We need the foot of a small desktop robot arm, 50 a year, for dry rooms. Take the bench as z = 0 and the arm's turning axis as centre.

The bench has M4 holes at 0°, 90°, 180° and 270° on a 140 mm circle. A servo's cross horn must be held here without turning. Its arms lie from z 1.9 to 3.4. Two reach 19.4 mm along ±x with round tips 4 mm wide, and two reach 9 mm along ±y. Its 6.9 mm hub rises to z 5.6.

A disc of 32 mm, from z 0.1 to 1.9, has to press the horn upward. Three 2 mm self-tapping screws draw it up, 12 mm from the axis at 65°, 115° and 270°, with tips at z 6.2. The turning servo's lowest face is at z 6 and reaches 8.8 mm from the axis; farther out the servo starts at z 9.9, clear of the screw tips.

The horn brings up to 0.18 N m of twist and 0.11 N m of tilt. The piece must fit a box 170 mm square.

The loads are small, so one flat plate does the job: PLA, printed on its top face so that the recesses come out upward. At 5 mm thick it stays 1 mm below the turning servo.

The recess for the horn's arms is 3.4 mm deep, which leaves 1.6 mm of plate above them. It has only 0.1 mm of room a side, because the recess alone stops the horn turning. The disc's pocket ends at z 2.0, so the horn stands 0.1 mm proud and the disc presses on it, not on the plate. The 1.5 mm pilot holes go right through, because only 3 mm of plate is left above that pocket.

A 40 mm hub holds the whole horn recess. Four 20 mm spokes join it to a ring, 119 mm outside and 90 mm inside, and each spoke runs toward an ear. The ears are rounded at 6 mm about their 4.5 mm holes, which makes 152 mm across.

CAD program (CadQuery, mm):

```python
"""Base."""

import math
import cadquery as cq

TOWER_H = 26.2
HORN_Z = 26.6  # on the servo
HORN_HUB_D, HORN_H, HORN_T, HORN_REACH, HORN_TIP_D = 6.9, 3.7, 1.5, 19.4, 4
HORN_TOP = HORN_Z + HORN_H
CROSS_REACH = 9  # the cross horn's short arms
BASE_PILOT = 1.5
POCKET_PLAY = 0.2
KEY_PLAY = 0.1
EDGE, LEAD_IN = 0.4, 0.3
BASE_T, RING_D, RING_BORE, HUB_D, SPOKE_W, BASE_EDGE = 5, 119, 90, 40, 20, 0.6
FOOT_PCD, FOOT_HOLE, FOOT_R, FOOT_ROOT_W = 140, 4.5, 6, 25  # ISO 273 clearance for M4 table screws
CLAMP_D = 32
CLAMP_BITE = 0.1
CLAMP_SCREW_R, CLAMP_SCREW_ANGLES = 12, (270, 65, 115)
HUB_BORE = HORN_HUB_D + 2 * KEY_PLAY
YAW_GAP = 1  # gear tower to base
YAW_Z = BASE_T + YAW_GAP + TOWER_H
CLAMP_TOP = YAW_Z - HORN_TOP


def polar(r, degrees):
    return r * math.cos(math.radians(degrees)), r * math.sin(math.radians(degrees))


def horn_outline(reach, play=0.0, z=0.0):
    """The hub with a tapered arm along +x."""
    hub, tip = HORN_HUB_D / 2 + play, HORN_TIP_D / 2 + play
    length = reach - HORN_TIP_D / 2
    touch = math.degrees(math.acos((hub - tip) / length))
    x, y = polar(tip, touch)
    return (
        cq.Workplane("XY", origin=(0, 0, z))
        .moveTo(*polar(hub, touch))
        .threePointArc((-hub, 0), polar(hub, -touch))
        .lineTo(length + x, -y)
        .threePointArc((length + tip, 0), (length + x, y))
        .close()
    )


CROSS_ARMS = [(0, HORN_REACH), (180, HORN_REACH), (90, CROSS_REACH), (270, CROSS_REACH)]


def horn_recess(arms, depth, play):
    """The room for a horn from z = 0 upward, with a lead-in at its mouth."""
    recess = cq.Workplane("XY")
    for direction, reach in arms:
        mouth = horn_outline(reach, play + LEAD_IN).val()
        throat = horn_outline(reach, play, LEAD_IN).val()
        arm = horn_outline(reach, play).extrude(depth).union(cq.Workplane(obj=cq.Solid.makeLoft([mouth, throat], True)))
        arm = arm.rotate((0, 0, 0), (0, 0, 1), direction)
        recess = recess.union(arm) if recess.objects else arm
    return recess


CLAMP_SCREWS = [polar(CLAMP_SCREW_R, angle) for angle in CLAMP_SCREW_ANGLES]

root = cq.Vector(math.sqrt(RING_D**2 - FOOT_ROOT_W**2) / 2, FOOT_ROOT_W / 2)
way = root - cq.Vector(FOOT_PCD / 2, 0)
x, y = polar(FOOT_R, math.degrees(math.atan2(way.y, way.x) - math.acos(FOOT_R / way.Length)))
foot = (
    cq.Workplane("XY")
    .moveTo(FOOT_PCD / 2 + x, y)
    .lineTo(root.x, root.y)
    .lineTo(root.x, -root.y)
    .lineTo(FOOT_PCD / 2 + x, -y)
    .threePointArc((FOOT_PCD / 2 + FOOT_R, 0), (FOOT_PCD / 2 + x, y))
    .close()
    .extrude(BASE_T)
)

base = cq.Workplane("XY").circle(RING_D / 2).circle(RING_BORE / 2).extrude(BASE_T)
spoke_l = (RING_D + RING_BORE) / 2
spokes = (
    cq.Workplane("XY")
    .rect(spoke_l, SPOKE_W)
    .extrude(BASE_T)
    .union(cq.Workplane("XY").rect(SPOKE_W, spoke_l).extrude(BASE_T))
    .union(cq.Workplane("XY").circle(HUB_D / 2).extrude(BASE_T))
)
base = base.union(spokes)
for angle in (0, 90, 180, 270):
    base = base.union(foot.rotate((0, 0, 0), (0, 0, 1), angle))
base = base.polarArray(FOOT_PCD / 2, 0, 360, 4).circle(FOOT_HOLE / 2).cutThruAll()
base = base.faces(">Z").edges().chamfer(BASE_EDGE)
base = base.faces("<Z").edges().chamfer(EDGE)

# the horn clamp's pocket and the cross horn's recess in the underside
pocket_r = CLAMP_D / 2 + POCKET_PLAY
base = (
    base.cut(cq.Workplane("XY").circle(pocket_r).extrude(CLAMP_TOP + CLAMP_BITE))
    .cut(cq.Workplane(obj=cq.Solid.makeCone(pocket_r + LEAD_IN, pocket_r, LEAD_IN)))
    .cut(horn_recess(CROSS_ARMS, CLAMP_TOP + HORN_T, KEY_PLAY))
    .cut(cq.Workplane("XY").circle(HUB_BORE / 2).extrude(BASE_T))
    .cut(cq.Workplane("XY").pushPoints(CLAMP_SCREWS).circle(BASE_PILOT / 2).extrude(BASE_T))
)

result = base
```
